- Closes the rear of a washstand and keeps its case square; there is no rear rail low down. 200 a year.
- Datums: centre line and floor.
- Rear stiles: rebates 6 mm deep, their outer walls 342 mm each side of centre, running to the case's top at 706 mm.
- Floor panel: rear edge from 96 to 114 mm high. Top rear rail: from 684 to 706 mm.
- Pipes: waste and stop valves come through from the wall within a field 250 mm wide, centred, from 400 to 600 mm high.
- Wall screws: 5 mm, through the rail 695 mm high, 183 mm left and 223 mm right of centre as seen from the front. The pair pulls with about 60 N.
- Damp air; painted white.

A sheet that squares the case must not change size itself, so this is plywood. At 6 mm it fills the rebates flush.

It measures 683 × 610 mm. The width leaves 0.5 mm of room at each side. The height runs from the floor panel's underside to the top of the case, so the sheet can be fixed on all four edges: two stiles, floor and rail.

The pipe opening is 300 × 280 mm, from 350 to 630 mm high. That gives 25 mm beyond the pipe field at each side and at least 30 mm above and below. About 190 mm of sheet remains on each side of it and 76 mm above, which keeps the panel stiff against racking. The corners have a 20 mm radius, which a router leaves easily and which starts no cracks.

Two 5.5 mm holes pass the wall screws. Everything is drilled and routed in one go.

The model, in CadQuery:

```python
"""Back."""

import cadquery as cq

WIDTH = 700
HEIGHT = 724
STOCK, PLY = 20, 6
ROOM = 0.5
INNER = WIDTH / 2 - STOCK
TOP_T = 18
CASE_H = HEIGHT - TOP_T
APRON_H = 114
RAIL_T = 22
WALL_HOLE, WALL_PITCH = 5.5, 406  # for the fitter's 5 mm screws, into studs at 16 in centres
WALL_SHIFT = 20  # the pair lies off centre, so that screw and driver pass the tap's nut
WALL_X, WALL_Z = [WALL_SHIFT + s * WALL_PITCH / 2 for s in (-1, 1)], CASE_H - RAIL_T / 2
SHELF_T = 18
BACK_LAP, BACK_Z = 12, APRON_H - SHELF_T
PIPE_HOLE, PIPE_Z = (300, 280, 20), 490  # takes the waste, and stop valves to 203 apart and 600 high with their roses

pipe_w, pipe_h, pipe_r = PIPE_HOLE
pipe_hole = (
    cq.Workplane("XY", origin=(0, PIPE_Z, 0))
    .rect(pipe_w, pipe_h)
    .extrude(PLY)
    .edges("|Z")
    .fillet(pipe_r)
)

result = (
    cq.Workplane("XY", origin=(0, BACK_Z, 0))
    .box(2 * (INNER + BACK_LAP - ROOM), CASE_H - BACK_Z, PLY, centered=(True, False, False))
    .cut(pipe_hole)
    .faces(">Z")
    .workplane(origin=(0, 0, PLY))
    .pushPoints([(x, WALL_Z) for x in WALL_X])
    .hole(WALL_HOLE)
)
```
